Two 5 mm power leads and a 3 mm signal lead leave the inside of a drone's arm through a slot in its top, and a 2 mm lamp lead goes back in. The rotor shakes them whenever the drone flies, and bare edges would cut their insulation.

- The slot is 20 mm along the arm and 26 across, with 6.5 mm corners.
- It passes from a flat face, 23 above the arm's axis, down through an aluminium casting and the wall of a tube whose inside radius is 18.8.
- The power leads carry a moulded plug, 24 × 12 mm in section, which must pass through after this part is in place.
- It goes in from above, by hand, and must not work out.
- Rain, dust and farm chemicals.
- Four to a drone, 4,000 a year.

The edges to cover are the flat one on top and the curved one inside the tube, and the plug is nearly as wide as the slot. Only something elastic meets both, so I press it in EPDM, which stands weather and most farm chemicals.

A 1.5 mm wall lines the slot and leaves 17 × 23 clear. The plug is 24 wide, so the rubber gives by 0.5 mm a side to let it by, and by 1.0 at the plug's square corners, which still clear the metal by 0.5. On top, a flange 2.5 wide and 1.5 thick stops the grommet from falling in. Below, a lip reaches 1.2 under the tube's wall and follows its curve, so that it hooks all round instead of at the corners only. The lip is small enough to fold through the slot by hand, then springs out. Mould halves close round a core that forms the opening.

The part in CadQuery (millimetres):

```python
"""Slot grommet. Lines the slot through motor mount and tube, and its lip hooks under the tube's wall. It stretches over the arm's plug."""

import cadquery as cq

TUBE_D, TUBE_WALL = 40, 1.2
WALL = 2
ESC_SEAT = 23
WIRE_SLOT = (20, 26, 6.5)
SLOT_GROMMET = (1.5, 2.5, 1.2)  # wall, flange, lip


def wire_slot(z=0, grow=0):
    length, width, corner = WIRE_SLOT
    slot = cq.Sketch().rect(length + 2 * grow, width + 2 * grow).vertices().fillet(corner + grow)
    return cq.Workplane("XY", origin=(0, 0, z)).placeSketch(slot)


wall, flange, lip = SLOT_GROMMET
bore, length = TUBE_D / 2 - TUBE_WALL, 2 * WIRE_SLOT[0]
grommet = (
    wire_slot(grow=lip).extrude(ESC_SEAT)
    .intersect(cq.Workplane("YZ").circle(bore).extrude(length / 2, both=True))
    .union(wire_slot().extrude(ESC_SEAT))
    .union(wire_slot(ESC_SEAT, flange).extrude(wall))
    .cut(cq.Workplane("YZ").circle(bore - WALL).extrude(length / 2, both=True))
    .cut(wire_slot(grow=-wall).extrude(ESC_SEAT + wall))
)

result = grommet
```
